- Sits on top of a drone's propeller and spreads the pull of two M3 button-head screws over the propeller's carbon hub.
- The hub is 20 mm across and 4 mm thick. The screws stand 12 mm apart, either side of the centre, and are 10 mm long; the motor below has 4.5 mm of thread for them.
- The motor's 4 mm shaft comes up through the hub and ends 1.3 mm above it.
- The propeller takes up to 0.5 N·m and pulls with 24 N at 7,000 rpm, so the part must be balanced.
- Outdoors, in spray mist.
- 800 a year.

A screw head 5.7 mm across presses on only some 17 mm² of carbon. A disc as wide as the hub, 20 mm, spreads the two screws' pull over about 280 mm².

Thickness is settled from both sides. It must exceed 1.3 mm, or the shaft would stand proud. It must also leave the screws enough thread: at 1.9 mm they reach 10 − 1.9 − 4 = 4.1 mm into the motor and stop short of the thread's end.

The centre hole is 4.5 mm and the screw holes 3.4 mm, which leaves 2 mm of metal between them. The shape is symmetrical, so it is balanced as cut. Laser-cut 6061-T6 suits a flat part with three holes. Tumbling takes the burrs off, which would otherwise bite into the carbon, and anodising follows.

CAD program (OpenSCAD, mm):

```openscad
// Hub washer.

$fn = 96;

M3_CLEAR = 3.4;
M4_CLEAR = 4.5;
MOUNT_T = 1.9;
HUB_WASHER_D = 20;
PROP_SCREW_SPAN = 12;
PROP_HOLES = [[-PROP_SCREW_SPAN / 2, 0], [PROP_SCREW_SPAN / 2, 0]];

linear_extrude(MOUNT_T)
    difference() {
        circle(d = HUB_WASHER_D);
        circle(d = M4_CLEAR);
        for (p = PROP_HOLES)
            translate(p) circle(d = M3_CLEAR);
    }
```
